- Carries torque from a toy's gearbox down to a swivelling wheel turret, which also turns on it.
- Datum: the shaft's lower end, heights upwards in mm.
- 0 to 4.2: acetal pinion, bore 1.94, turns with the shaft.
- 4.5 to 15.0: turret hub, bore 2.1, turns freely.
- 15.0 to 15.3: loose washer, bore 2.2.
- 15.3 to 19.0: chassis bearing, bore 2.1, with a flat top 5.0 across.
- 19.8 to 28.2: acetal gear, bore 1.94, turns with the shaft and must keep this height.
- From 28.6: upper bearing, bore 2.16, closed at 36.4.
- The shaft must not drop through the chassis.
- Torque: up to 73 mN m with the wheels held. The tyres push sideways with up to 1.4 N, 10.5 below the datum. 280 rpm, greased.
- 100,000 a year.

The bores call for a 2 mm shaft: free in the bearings, 0.06 mm over size in the two gears. Its strength is ample. Torque gives 73 / 1.57 = 46 MPa in shear. The tyres' push, 1.4 N × 25.8 mm below the chassis bearing, gives 36 / 0.785 = 46 MPa in bending.

The gear needs a stop at 19.8 mm, and the shaft needs something to rest on. One collar, 3.4 mm across and 0.8 mm thick, does both: the gear is pressed against its top, and its underside lies on the chassis bearing.

Cold heading upsets that collar from plain 2 mm wire of C10C, a soft steel made for it. Turning from 3.4 mm bar would cut away two thirds of the metal along most of the length.

At 33 mm long the shaft stands 4.4 mm deep in the upper bearing and stays clear of its closed end. Both ends have 0.25 mm chamfers to enter the bores.

A smooth shaft is not enough where the two gears sit. At a friction of 0.15 the pinion would need a lasting 18 MPa on its bore to pass 73 mN m, and acetal stretched by 3% creeps and can't be relied on to keep it. So each seat has a straight knurl of 20 ridges, rolled after heading to 2.06 mm over the crests, from 0.5 to 4.0 mm and from 20.5 to 27.5 mm. The ridges stand 0.03 mm proud of the wire and bite into the acetal. In the pinion their flanks offer 20 × 0.03 × 3.5 = 2.1 mm² at 1 mm radius, so 73 mN m loads them with 73 / 2.1 = 35 MPa, a little over half of acetal's yield stress of some 65 MPa. In the upper gear they are twice as long and carry half that stress. The lower knurl still passes through the 2.1 mm bores on its way in.

The part in CadQuery (millimetres):

```python
"""Upright shaft."""

import cadquery as cq

WIRE_D = 2
WIRE_CHAMFER = 0.25
AXLE_HEAD_D = 3.4
AXLE_HEAD_H = 0.8
GEAR_SEAT = 30
SHAFT_L = 33
SHAFT_Z = 10.5
SHAFT_GEAR_Z = GEAR_SEAT + 0.3
TOWER_TOP = SHAFT_GEAR_Z - AXLE_HEAD_H
KNURL_D = 2.06  # over the crests; it must still pass bores of 2.1
KNURL_RIDGES = 20
KNURL_RIDGE_DEEP = 0.1  # each ridge is drawn from so far under its crest, well inside the wire
KNURL_SEATS = [(0.5, 4), (20.5, 27.5)]  # in the pinion and in the gear


def wire_profile(length):
    return [(0, 0), (WIRE_D / 2 - WIRE_CHAMFER, 0), (WIRE_D / 2, WIRE_CHAMFER), (WIRE_D / 2, length - WIRE_CHAMFER), (WIRE_D / 2 - WIRE_CHAMFER, length), (0, length)]


def upright_shaft_profile():
    """A wire with a collar, which its gear is pressed against."""
    wire, low, high = wire_profile(SHAFT_L), TOWER_TOP - SHAFT_Z, SHAFT_GEAR_Z - SHAFT_Z
    return [*wire[:3], (WIRE_D / 2, low), (AXLE_HEAD_D / 2, low), (AXLE_HEAD_D / 2, high), (WIRE_D / 2, high), *wire[3:]]


points = upright_shaft_profile()

solid = cq.Workplane("XZ").polyline(points).close().revolve(360, (0, 0, 0), (0, 1, 0))

crest, foot = KNURL_D / 2, KNURL_D / 2 - KNURL_RIDGE_DEEP
ridge = cq.Wire.makePolygon(
    [cq.Vector(crest, 0, 0), cq.Vector(foot, KNURL_RIDGE_DEEP, 0), cq.Vector(foot, -KNURL_RIDGE_DEEP, 0)],
    close=True,
)
for low, high in KNURL_SEATS:
    knurl = (
        cq.Workplane("XY", origin=(0, 0, low))
        .polarArray(0, 180 / KNURL_RIDGES, 360, KNURL_RIDGES)
        .eachpoint(lambda loc: ridge.moved(loc), True)
        .extrude(high - low)
    )
    solid = solid.union(knurl)

result = solid
```
